We bolt the leg sockets of a crop-spraying drone through its nylon frame into an aluminium box tube, and nylon creeps under a tight bolt. Design the piece that takes the clamping force instead.

Take the frame's underside as zero, up positive. A washer, 15 mm across, bears at -4. Nylon fills the stack from there to +4. The box tube starts at +4, and the inside face of its upper wall is at +51.5; the nut sits above that wall, whose hole is 5.5 mm. The bolt is a stainless M5, tightened to about 4 kN. Holes in the nylon and in the box tube's lower wall will follow your diameter, up to 9 mm. Fertiliser and wash water reach the joint. We need 24,000 a year.

The force has to go from the washer straight to the upper wall of the box tube, so the piece is a plain sleeve from -4 to +51.5: 55.5 mm long.

I choose tube of 8 mm outside diameter with a 1.2 mm wall. The 5.6 mm bore leaves 0.3 mm all round the bolt. The section is π/4 × (8² - 5.6²) = 25.6 mm², so 4 kN gives 156 MPa. That is below the 205 MPa or so at which 304 stainless yields. A wall of 0.8 mm would have 18 mm² and see 221 MPa, which is too much.

Stainless also suits the bolt beside it and the fertiliser. The tube is sawn to length and tumbled, because a burr on an end would hold the joint open and then settle. It has no flange or other feature, so it goes in either way up.

The model, in build123d:

```python
"""Crush tube. z = 0 is the underside of the box tube (the member), 4 mm above the frame's underside."""

from functools import cache
from build123d import *

WALL = 3  # frame mouldings
FRONT_ARM_Z = 597
SOCKET_HIGH = 34
FLOOR_Z = FRONT_ARM_Z - SOCKET_HIGH
MEMBER_H = 50
MEMBER_WALL, MEMBER_Z, CRUSH_D, CRUSH_WALL = 2.5, FLOOR_Z + WALL + 1, 8, 1.2
LEG_FLANGE = 4
CRUSH_FROM, CRUSH_TO = FLOOR_Z - LEG_FLANGE - MEMBER_Z, MEMBER_H - MEMBER_WALL  # through leg socket, floor and member, so that no nylon takes the preload


@cache
def make_crush_tube():
    return ring(CRUSH_D - 2 * CRUSH_WALL, CRUSH_D, CRUSH_FROM, CRUSH_TO)


def ring(bore, d, z0, z1):
    with BuildPart() as part:
        with BuildSketch(Plane.XY.offset(z0)):
            Circle(d / 2)
            Circle(bore / 2, mode=Mode.SUBTRACT)
        extrude(amount=z1 - z0)
    return part.part


result = make_crush_tube()
```
